A gear cluster in a prosthetic hand turns on this fixed axle, which a service shop must be able to take out from the front. Distances are from the frame's rear face.

- Passes through 3 mm holes in two 2 mm cheeks, whose outer faces are 20.5 mm apart.
- The cluster's hardened steel hub has a ground 3 mm bore, is 16.15 mm long and fills the space between the cheeks. It is stiff enough to carry the bending itself.
- In front lies a 1.2 mm retaining plate with a 3.1 mm hole, countersunk at 90 degrees to 4.7 mm.
- The plate's screw, 4.3 mm from the axle, has a 5 mm head that rests on the plate.
- Load: at worst 430 N at the rear end and 280 N at the front, at up to about 50 rpm. Greased.
- 1,500 a year.

The hub carries the bending, so the axle mainly works in shear beside each cheek: at most 430/(π × 2.97²/4) = 62 MPa. Phosphor bronze is strong enough for that, and it runs well against hardened steel. No separate bush is needed, for which a 3 mm bore has no room.

The shank is 2.97 mm, so it slides through both cheeks and the hub with 0.03 mm of play. It starts 0.1 mm inside the frame's rear face.

A conical head, 4.4 mm across, sits in the plate's countersink and ends level with the plate. The screw's head reaches to 1.8 mm from the axle's centre, so it covers 0.4 mm of the axle's rim and keeps it in. One screw thus holds both pieces. A pip, 2.5 mm across and 0.5 mm high, stands beside the screw head without touching it.

The shank is slender, so it is turned in three lengths, each while the thicker bar still steadies it.

CAD program (CadQuery, mm):

```python
"""Gear axle."""

import cadquery as cq

CLOSE = 0.03
FLOAT = 0.1  # from the frame's rear face, at z = 0, to the end of the axle
EDGE = 0.2  # broken edge
LEAD = 0.3  # lead-in chamfer
FRAME_BACK = -6.5
FRAME_FRONT = -27
GEAR_AXLE_D, GEAR_AXLE_HEAD_D, GEAR_AXLE_SINK_D, GEAR_AXLE_PIP_D = 3, 4.4, 4.7, 2.5
KEEPER_T = 1.2

FRAME_W = FRAME_BACK - FRAME_FRONT

top, shank = FRAME_W + KEEPER_T, GEAR_AXLE_D - CLOSE
cone = [(d / 2, top - (GEAR_AXLE_SINK_D - d) / 2) for d in (shank, GEAR_AXLE_HEAD_D)]
part = (
    cq.Workplane("XZ")
    .polyline(
        [
            (0, FLOAT),
            (shank / 2, FLOAT),
            *cone,
            (GEAR_AXLE_HEAD_D / 2, top),
            (GEAR_AXLE_PIP_D / 2, top),
            (GEAR_AXLE_PIP_D / 2, top + 0.5),
            (0, top + 0.5),
        ]
    )
    .close()
    .revolve(360, (0, 0, 0), (0, 1, 0))
)
part = part.faces("<Z").edges().chamfer(LEAD)
part = part.faces(">Z").edges().chamfer(EDGE)

result = part
```
